- Takes heat from a cryopump's radiation shield into cold helium, about 20 W at 77 K, and joins the two cylinder tubes.
- Datum: the lower face, where the shield's floor is pressed on indium foil. The floor has a 60 mm opening and six 4.5 mm holes on a 79 mm circle.
- Upper tube: thin 304, 63 mm outside, 60 mm inside, ending at +40. Lower tube: 32 and 30 mm, ending at +7.5. Both bores are honed after joining.
- The upper displacer, 59.4 mm across at its foot, comes down to +11.5 and needs 1.5 mm below it. Helium leaves its side 15 mm above the foot and should give up its cold on the way down.
- The lower displacer's 30 mm seals are inserted from above.
- The whole piece passes a 97.6 mm neck.
- Helium inside to 27 bar, burst above 63 bar; vacuum outside.
- 400 a year.

Heat has to cross from the shield's screws to the gas with hardly any temperature drop, so this is one piece of oxygen-free copper, turned and then furnace brazed to both tubes. Through the 10 mm flange, 20 W loses about 20 × ln(40/30) / (2π × 500 × 0.01) = 0.2 K.

Above the flange a 70 mm sleeve surrounds the displacer's foot. For 30 mm its bore is bare copper, 60.4 mm wide. That leaves a 0.5 mm gap where the helium sweeps the metal, and the hone can run out there without touching copper.

The upper tube laps 10 mm into the sleeve. At 63 bar it pulls with 17.8 kN over 1,979 mm², or 9.0 MPa. The sleeve's 4.8 mm wall carries 6.3 × 30.2 / 4.8 = 40 MPa; brazing leaves it soft, so it needs a pressure test.

A 1.5 mm chamfer leads the lower seals in. The flange is 88 mm across to pass the neck, and its six M4 holes go through so that no gas is trapped.

The part in FreeCAD (millimetres):

```python
"""First station."""

from math import cos, radians, sin

import FreeCAD as App
import Part
from FreeCAD import Vector

EDGE = 0.5
SLIP = 0.1
BORE_1, TUBE_1, BORE_2, TUBE_2 = 60, 63, 30, 32
STATION_1_D = 88
STATION_1_T = 10
SLEEVE_1 = 70
STATION_1_H = 50
STATION_1_PCD = 79
STATION_LIP = 2.5
RUN_OUT, RUN_OUT_L = 0.4, 30  # bare copper under the upper tube, so much wider than its bore: the hone runs out there, and the gas sweeps it
LEAD = 1.5  # leads the seal in


def polar(r, angle):
    return r * cos(radians(angle)), r * sin(radians(angle))


def circle_of(pcd, count, start=0):
    return [polar(pcd / 2, start + 360 * k / count) for k in range(count)]


STATION_1_AT = circle_of(STATION_1_PCD, 6, 30)


def section(*points):
    """A half section from radii and heights, to be revolved."""
    corners = [Vector(r, 0, z) for r, z in points]
    return Part.Face(Part.makePolygon(corners + corners[:1]))


station = section(
    ((TUBE_2 + SLIP) / 2, 0),
    (STATION_1_D / 2 - EDGE, 0),
    (STATION_1_D / 2, EDGE),
    (STATION_1_D / 2, STATION_1_T - EDGE),
    (STATION_1_D / 2 - EDGE, STATION_1_T),
    (SLEEVE_1 / 2, STATION_1_T),
    (SLEEVE_1 / 2, STATION_1_H),
    ((TUBE_1 + SLIP) / 2, STATION_1_H),
    ((TUBE_1 + SLIP) / 2, STATION_1_T + RUN_OUT_L),
    ((BORE_1 + RUN_OUT) / 2, STATION_1_T + RUN_OUT_L),
    ((BORE_1 + RUN_OUT) / 2, STATION_1_T),
    (BORE_2 / 2 + LEAD, STATION_1_T),
    (BORE_2 / 2, STATION_1_T - LEAD),
    (BORE_2 / 2, STATION_1_T - STATION_LIP),
    ((TUBE_2 + SLIP) / 2, STATION_1_T - STATION_LIP),
).revolve(Vector(0, 0, 0), Vector(0, 0, 1), 360)

# M4, through so that they vent
station = station.cut([Part.makeCylinder(4 / 2, STATION_1_T, Vector(x, y, 0)) for x, y in STATION_1_AT])

result = station
Part.show(result)
```
